We need 6,000 pivots a year for the probe arm of a benchtop pH meter, which swings on this part and lifts off it for packing. Measured up from the bench, an ABS base plate holds it in a 6.97 mm bore from 3 to 15 mm, with free space below the bore down to 1 mm; the arm turns on it in a 7.2 mm bore from 15 to 18.5 mm and a 6.7 mm bore from 59 to 65 mm, where an O-ring of 5 mm bore and 1 mm cord, at 61 mm, must be squeezed by a quarter to give the swing its drag. A hand leaning on the arm puts 8 N at 163 mm from the axis, lifting the arm off pulls the part upward, and salty splashes and 70% ethanol reach it.

Bending sets the material. The arm brings 8 x 163 = 1300 N mm, and a 6.5 mm round has a section modulus of 27 mm³, so it sees at most 48 MPa. That is easy for stainless 304, which also stands the splashes, but too much for a plastic spigot of this size.

- It is cold headed, which suits a stepped round with one head at 6,000 a year.
- The head, 10 mm across and 2 mm high, bears on the plate from below, so lifting the arm off cannot pull the post out.
- The foot is 7 mm across for a press fit in the 6.97 mm bore. On a plain foot, that 0.03 mm of squeeze would be too little to count on in ABS, which creeps. So a straight knurl of 44 crests, 7.2 mm across them, is rolled under the head, from 3 to 9 mm above the bench. It bites about 0.1 mm deep into the plate's bore and keeps the post from turning with the arm. The plain 6 mm above it enters the bore first and guides the post in straight, and keeps the knurl clear of the arm's lower bearing. Above 20.5 mm the shank is 6.5 mm, which runs in the upper bearing with 0.2 mm of play.
- The ring's groove is 5.2 mm across. In the 6.7 mm bore that leaves 0.75 mm for a 1 mm cord, the quarter squeeze asked for. It is only 0.65 mm deep, so it can be rolled.
- The tip is chamfered to lead the arm on.

CAD program (OpenSCAD, mm):

```openscad
// Post. Of the knurl under its head the crests are drawn; the grooves rolled between them are left off.

$fn = 96;

PLATE_Z = 1;
POST_D = 7;
POST_TIP_D = 6.5;
POST_HEAD_D = 10;
POST_HEAD_H = 2;
POST_TOP = 66;
KNURL_D = 7.2;  // over its crests
KNURL_H = 6;
KNURL_CRESTS = 44;  // four to each square
POST_SEAT_Z = PLATE_Z + POST_HEAD_H;
COLLAR_TOP = 15;
LOW_BEARING = [COLLAR_TOP, 18.5];
O_RING_Z = 61;
GLAND_D = 5.2;
GLAND_W = 1.4;

module sleeve(d, bore, z0, z1) {
    rotate_extrude()
        translate([bore / 2, z0])
            square([(d - bore) / 2, z1 - z0]);
}

module post_blank() {
    r = POST_D / 2;
    tip = POST_TIP_D / 2;
    head = POST_HEAD_D / 2;
    step = LOW_BEARING[1] + 0.5;

    rotate_extrude()
        polygon([
            [0, PLATE_Z],
            [head - 0.4, PLATE_Z],
            [head, PLATE_Z + 0.4],
            [head, POST_SEAT_Z],
            [r, POST_SEAT_Z],
            [r, step],
            [tip, step + 1.5],
            [tip, POST_TOP - 1],
            [tip - 0.6, POST_TOP],
            [0, POST_TOP]
        ]);
}

module knurl() {
    translate([0, 0, POST_SEAT_Z])
        linear_extrude(height = KNURL_H)
            for (k = [0 : KNURL_CRESTS / 4 - 1])
                rotate(k * 360 / KNURL_CRESTS)
                    square(KNURL_D / sqrt(2), center = true);
}

difference() {
    union() {
        post_blank();
        knurl();
    }
    sleeve(POST_D, GLAND_D, O_RING_Z - GLAND_W / 2, O_RING_Z + GLAND_W / 2);
}
```
